One axle per drive wheel of a robot vacuum, 400,000 a year. All positions are along it, from the wheel's inner face, positive toward the gearbox.

The plastic wheel hub surrounds it from −15.2 to −5.8 and must never slip or come off. It runs in two oiled bronze bushes: 5 mm bore from −5.2 to −0.2, and 4 mm bore from 14.9 to 18.9. A blind cap ends the room at 20.7. Between the bushes sits an acetal gear with a hub from 2.7 to 9.2. It is fitted from the +z end, must turn with the axle without lost motion, and must be held from sliding off.

The tyre's middle, at −8.5, takes 100 N in a short press. At stall the wheel needs 1.05 N m, and the teeth push with 94 N at 6.3.

The parts go on from one end, so the diameters step down: 5 mm in the hub, 4.97 mm in the first bush, a 4.1 mm square for the gear, and 3.97 mm in the second bush. The gear's square hole passes over the last journal and is then pressed home. A 3.2 mm groove behind it takes a standard E-clip.

That groove is the weakest section. The far bush carries 30 N from the press and 43 N from the teeth. At 7.7 mm from the groove this gives 73 × 7.7 / 3.22 = 175 MPa if both act together, which a hardened C10C core should bear.

Cold forming makes steps, square and the hub's knurl without cutting, which suits this volume. Only the groove is turned. The axle is then case hardened and both journals are ground, since they run in bronze. The 7.2 mm knurled end lies wholly inside the hub.

The part in FreeCAD (millimetres):

```python
"""Axle."""

import FreeCAD as App
import Part
from FreeCAD import Vector

LEAD = 0.3
OUTPUT_Z = 2.7
OUTPUT_HUB_W = 6.5
AXLE_D = 5
JOURNAL_D = 4
RUNNING = 0.03
AXLE_SQUARE = 4.1
AXLE_START, AXLE_END, KNURL_END = -13.8, 19.6, -6.6
CLIP_GROOVE = 3.2
CLIP_T = 0.6
CLIP_Z = OUTPUT_Z + OUTPUT_HUB_W + 0.05


def turned(profile):
    """Revolves (r, z) corners about z."""
    points = [Vector(r, 0, z) for r, z in profile]
    section = Part.Face(Part.makePolygon(points + points[:1]))
    return section.revolve(Vector(0, 0, 0), Vector(0, 0, 1), 360)


def axle_profile():
    """Radius and z of the axle's corners, from the wheel's end."""
    seat, shaft, journal, groove = AXLE_D / 2, (AXLE_D - RUNNING) / 2, (JOURNAL_D - RUNNING) / 2, CLIP_GROOVE / 2
    return [(seat - LEAD, AXLE_START), (seat, AXLE_START + LEAD), (seat, KNURL_END), (shaft, KNURL_END + LEAD), (shaft, CLIP_Z - 0.05 - LEAD), (shaft - LEAD, CLIP_Z - 0.05),
            (groove, CLIP_Z - 0.05), (groove, CLIP_Z + CLIP_T + 0.05), (journal, CLIP_Z + CLIP_T + 0.05), (journal, AXLE_END - LEAD), (journal - LEAD, AXLE_END)]


axle = turned([(0, AXLE_START), *axle_profile(), (0, AXLE_END)])
flat = Part.makeBox(2, AXLE_D, OUTPUT_HUB_W, Vector(AXLE_SQUARE / 2, -AXLE_D / 2, OUTPUT_Z))
axle = axle.cut([flat.rotated(Vector(0, 0, 0), Vector(0, 0, 1), angle) for angle in (0, 90, 180, 270)])

result = axle.removeSplitter()
Part.show(result)
```
